A switchgear cabinet on a demolition machine has an end wall of 3 mm steel sheet, 400 mm wide and with its top 400 mm above the cabinet's underside. It has an opening 350 mm wide and 340 mm high, whose middle lies halfway across and 202 mm above that underside, and this part gives that thin wall a stiff, flat seat for a gasketed door. M6 × 12 screws come through the 4 mm door and a gasket pressed to 1.7 mm, and a wired mounting plate of 330 × 320 mm must still pass through the doorway. Spray water and conductive dust must stay out, also by way of the screw holes; 40 a year.

Sheet of 3 mm gives an M6 thread only three turns and won't stay flat under a gasket, so a flat ring of 8 mm S235 is laser-cut and welded all round to the wall.

The doorway is 340 × 330 mm, which passes the mounting plate with 5 mm on every side. The ring is 22 mm wide all round, 384 × 374 mm outside, and stays at least 8 mm inside the cabinet's edges.

Twelve tapped holes run round the middle of the rim, no more than about 121 mm apart, so the door presses the gasket evenly. The screws reach 6.3 mm into the 8 mm ring. The holes go right through, which is easy to tap, but their centres lie 6 mm outside the edge of the wall's opening, so the wall closes them from behind. Only 3 mm of lap is left between each hole and the opening, so the seal weld must run round the edge of the opening, on the 5 mm of the ring that shows there from inside; then no water can follow a thread inside. A weld round the outside of the ring alone would let it creep through the lap.

The part in CadQuery (millimetres):

```python
"""Door frame. Seal welded to the wall, which closes its tapped holes from behind.
X runs across the cabinet from its middle, Y up from its underside, Z outward from the wall's outer face."""

import cadquery as cq

FRAME_T = 8
DOORWAY_W = 340
DOORWAY_H = 330
DOOR_AT = (0, 202)
DOOR_RIM = 22
DOOR_SCREWS = [(y * (DOORWAY_W + DOOR_RIM) / 6, DOOR_AT[1] + z * (DOORWAY_H + DOOR_RIM) / 6) for y in (-3, -1, 1, 3) for z in (-3, -1, 1, 3) if 3 in (abs(y), abs(z))]


def oblong(length, width, thickness, radius, at=(0, 0)):
    return cq.Workplane("XY").center(*at).rect(length, width).extrude(thickness).edges("|Z").fillet(radius)


def door_blank(thickness, hole):
    blank = oblong(DOORWAY_W + 2 * DOOR_RIM, DOORWAY_H + 2 * DOOR_RIM, thickness, 10, DOOR_AT)
    screws = cq.Workplane("XY").pushPoints(DOOR_SCREWS).circle(hole / 2).extrude(thickness)
    return blank.cut(screws)


thickness = FRAME_T
hole = 6

window = oblong(DOORWAY_W, DOORWAY_H, thickness, 5, DOOR_AT)

result = door_blank(thickness, hole).cut(window)
```
